This compound gear is the first behind the motor of a tiny servo and turns at up to 6,620 rpm on a fixed 0.4 mm steel pin. Heights are from the case's underside.

The motor's pinion is 1.91 mm away and has 8 teeth of module 0.11, 20 degrees, shift +0.45, from z = 14.65 to 15.8. It drives this gear at 3.25:1 with about 1.2 N. Below its teeth are a neck 1.4 mm across and, up to z = 14.3, a hub of 2.2 mm. The next wheel is 3.39 mm away and has 43 teeth of module 0.13, shift +0.2, from z = 16.05 to 16.8. It is driven at 5.375:1 with 2.9 N, and its rim passes over this gear. The supports on the pin are at z = 14.9 and 16.92. Yearly quantity: 100,000.

The next wheel sits higher than the motor's teeth, so this gear runs with its pinion on top. The ratios set 26 teeth for the wheel and 8 for the pinion.

The wheel is 3.06 mm across and 0.75 mm wide, and sits 0.35 mm under the rim that passes over it. The pinion is 1.1 mm long. Round the 0.415 mm bore its roots are only 0.2 mm thick, which is acceptable over so short a length.

It is moulded in glass-filled nylon with its bore. The wheel is too small for a gate groove, so the gate marks stand on its flat face. That face is underneath as fitted, where there is 0.65 mm above the motor pinion's hub. The marks must lie outside the pin's lower support, which is 1.15 mm across and only 0.05 mm below the face. The pinion's free end is bevelled to let the next wheel slide into mesh.

CAD program (build123d, mm):

```python
"""First gear, drawn upside down: z = 0 is the pinion's free end, 16.8 mm above the case's underside, and z runs downward from there."""

import math
from typing import NamedTuple
from build123d import *

ROOM = 0.15  # round what turns; the walls are scooped out for it
LEAD_IN = 0.3
OUTPUT = (-6.9, 0)
MOTOR = (7.25, 0.25)  # off centre, so that the lead passes beside it


class Stage(NamedTuple):
    """A pair of involute spur gears. The pinion is shifted out against undercut, the wheel for a stronger root in all stages but the first."""

    module: float
    pinion: int
    wheel: int
    pinion_shift: float
    wheel_shift: float
    wheel_z: tuple  # underside and top of the wheel
    pinion_z: float  # the pinion's free end
    root_relief: float = 0  # the pinion's roots are this much deeper

    @property
    def ratio(self):
        return self.wheel / self.pinion

    @property
    def centres(self):
        teeth, shift = self.pinion + self.wheel, self.pinion_shift + self.wheel_shift
        wanted = involute(PRESSURE) + 2 * shift * math.tan(PRESSURE) / teeth
        working = PRESSURE
        for _ in range(8):
            working -= (involute(working) - wanted) / math.tan(working) ** 2
        return self.module * teeth / 2 * math.cos(PRESSURE) / math.cos(working)

    @property
    def pinion_radii(self):
        middle = self.pinion / 2 + self.pinion_shift
        return self.module * (middle - PINION_DEDENDUM) - self.root_relief, self.module * (middle + PINION_ADDENDUM)

    @property
    def wheel_radii(self):
        root, tip = self.pinion_radii
        reach = self.centres - TIP_CLEARANCE * self.module
        return reach - tip, reach - root - self.root_relief


def involute(angle):
    return math.tan(angle) - angle


def meeting(a, from_a, b, from_b):
    """The point at these distances from a and b, left of the line from a to b."""
    span = math.dist(a, b)
    turn = math.atan2(b[1] - a[1], b[0] - a[0]) + math.acos((from_a**2 + span**2 - from_b**2) / (2 * from_a * span))
    return a[0] + from_a * math.cos(turn), a[1] + from_a * math.sin(turn)


PRESSURE = math.radians(20)
PINION_ADDENDUM, PINION_DEDENDUM, TIP_CLEARANCE, ROOT_BLEND = 0.93, 1.2, 0.15, 0.45  # in modules
PINION_LASH, WHEEL_LASH = 0.005, 0.02  # off the teeth's thickness, so that a mesh runs free where its pins stand close
ROOT_RELIEF = 0.01  # in the four finer pinions, to clear the corners of the wheels' tips
STAGE_1 = Stage(0.11, 8, 26, 0.45, -0.1, (14.95, 15.7), 15.8, ROOT_RELIEF)
STAGE_2 = Stage(0.13, 8, 43, 0.45, 0.2, (16.05, 16.8), 16.8, ROOT_RELIEF)
STAGE_3 = Stage(0.18, 8, 33, 0.45, 0.2, (14.5, 15.7), 14.5, ROOT_RELIEF)
STAGE_4 = Stage(0.21, 10, 22, 0.6, 0.1, (10.7, 13.5), 10.45, ROOT_RELIEF)
STAGE_5 = Stage(0.25, 10, 23, 0.5, 0.25, (6.6, 10.45), 6.25)
FOURTH = (OUTPUT[0] + STAGE_5.centres, 0)
THIRD = (FOURTH[0] + STAGE_4.centres, 0)
SECOND = (THIRD[0] + STAGE_3.centres, 0)
FIRST = meeting(MOTOR, STAGE_1.centres, SECOND, STAGE_2.centres)
END_FLOAT = 0.05
GATE_RADIUS = 1.5
BORE_PLAY = 0.015


class Pin(NamedTuple):
    """A hardened, pointed gear pin, pressed to the bottom of a blind seat below and steadied in a seat above."""

    at: tuple
    d: float
    length: float
    foot: float
    boss_d: float

    @property
    def roof(self):
        return self.foot + self.length + END_FLOAT

    @property
    def lead_in(self):
        return LEAD_IN * self.d


FIRST_PIN = Pin(FIRST, 0.4, 4, 13.5, 1.3)


def pull(z_from, z_to, taper=0, mode=Mode.ADD, outline=None):
    """Extrudes the outline, or else the sketch just drawn, between two heights, narrowing from the first by the taper."""
    solids = extrude(outline, amount=abs(z_to - z_from), dir=(0, 0, 1), mode=Mode.PRIVATE).solids()
    if taper:
        solids = [solid.draft(solid.faces().filter_by(Plane.XY, reverse=True), Plane.XY, taper) for solid in solids]
    add([Pos(0, 0, z_from) * (solid if z_to > z_from else solid.mirror(Plane.XY)) for solid in solids], mode=mode)


def round_feature(at, d_from, d_to, z_from, z_to, mode):
    """A cylinder or cone along z."""
    (low, d_low), (high, d_high) = sorted([(z_from, d_from), (z_to, d_to)])
    with Locations((*at, (low + high) / 2)):
        if d_low == d_high:
            Cylinder(d_low / 2, high - low, mode=mode)
        else:
            Cone(d_low / 2, d_high / 2, high - low, mode=mode)


def boss(at, d, z_root, z_end, taper=1):
    round_feature(at, d, d - 2 * abs(z_end - z_root) * math.tan(math.radians(taper)), z_root, z_end, Mode.ADD)


def seat(at, d, z_mouth, z_end, lead_in=LEAD_IN):
    """A hole, chamfered at its mouth."""
    round_feature(at, d, d, z_mouth, z_end, Mode.SUBTRACT)
    if lead_in:
        round_feature(at, d + 2 * lead_in, d, z_mouth, z_mouth + math.copysign(lead_in, z_end - z_mouth), Mode.SUBTRACT)


def edges_at(part, z):
    return [edge for edge in part.edges() if abs(edge.bounding_box().min.Z - z) + edge.bounding_box().size.Z < 1e-4]


def tooth_outline(module, teeth, shift, radii, lash):
    """Involute teeth with fully rounded roots; one tooth points along +x."""
    root, tip = radii
    base = module * teeth / 2 * math.cos(PRESSURE)
    foot = max(base, root + ROOT_BLEND * module)
    thick = (math.pi / 2 + 2 * shift * math.tan(PRESSURE) - lash / module) / teeth + involute(PRESSURE)
    flank = [(r, thick - involute(math.acos(base / r))) for r in (foot + (tip - foot) * part for part in (0, 0.12, 0.35, 0.65, 1))]
    pitch = 2 * math.pi / teeth

    def point(radius, angle):
        return radius * math.cos(angle), radius * math.sin(angle)

    with BuildSketch() as outline:
        with BuildLine():
            for middle in (k * pitch for k in range(teeth)):
                rising, falling = ([point(r, middle + side * half) for r, half in flank] for side in (-1, 1))
                Spline(*rising)
                Line(rising[-1], falling[-1])
                Spline(*falling)
                ThreePointArc(falling[0], point(root, middle + pitch / 2), point(foot, middle + pitch - flank[0][1]))
        make_face()
    return outline.sketch


def wheel_outline(stage):
    return tooth_outline(stage.module, stage.wheel, stage.wheel_shift, stage.wheel_radii, WHEEL_LASH)


def pinion_outline(stage):
    return tooth_outline(stage.module, stage.pinion, stage.pinion_shift, stage.pinion_radii, PINION_LASH)


def bevel_end(radius, z, size):
    """Chamfers all teeth at one end: the lower end if size is positive."""
    with BuildSketch(Plane.XZ, mode=Mode.PRIVATE) as corner:
        Polygon((radius - abs(size), z), (radius + abs(size), z), (radius + abs(size), z + 2 * size), align=None)
    revolve(corner.sketch, Axis.Z, mode=Mode.SUBTRACT)


driven = STAGE_1
driving = STAGE_2
pin = FIRST_PIN
recess_z = None
hub = None
groove = None

underside, top = sorted(abs(z - driving.pinion_z) for z in driven.wheel_z)
bore_top = recess_z - driving.pinion_z if recess_z else top
with BuildPart() as gear:
    extrude(pinion_outline(driving), amount=underside)
    bevel_end(driving.pinion_radii[1], 0, driving.module)
    with BuildSketch(Plane.XY.offset(underside)):
        add(wheel_outline(driven))
    extrude(amount=top - underside)
    if hub:
        boss((0, 0), hub[0], underside, underside - hub[1])
    if recess_z:
        round_feature((0, 0), pin.boss_d + 2 * ROOM, pin.boss_d + ROOM, top, bore_top, Mode.SUBTRACT)
    if groove:
        with BuildSketch():
            Circle(GATE_RADIUS + groove[0] / 2)
            Circle(GATE_RADIUS - groove[0] / 2, mode=Mode.SUBTRACT)
        pull(top, top - groove[1], mode=Mode.SUBTRACT)
        fillet([edge for edge in edges_at(gear, top - groove[1]) if edge.radius > GATE_RADIUS or not recess_z], groove[1] / 2)
    for mouth in (0, bore_top):
        seat((0, 0), pin.d + BORE_PLAY, mouth, bore_top / 2, pin.lead_in / 2)

result = gear.part
```
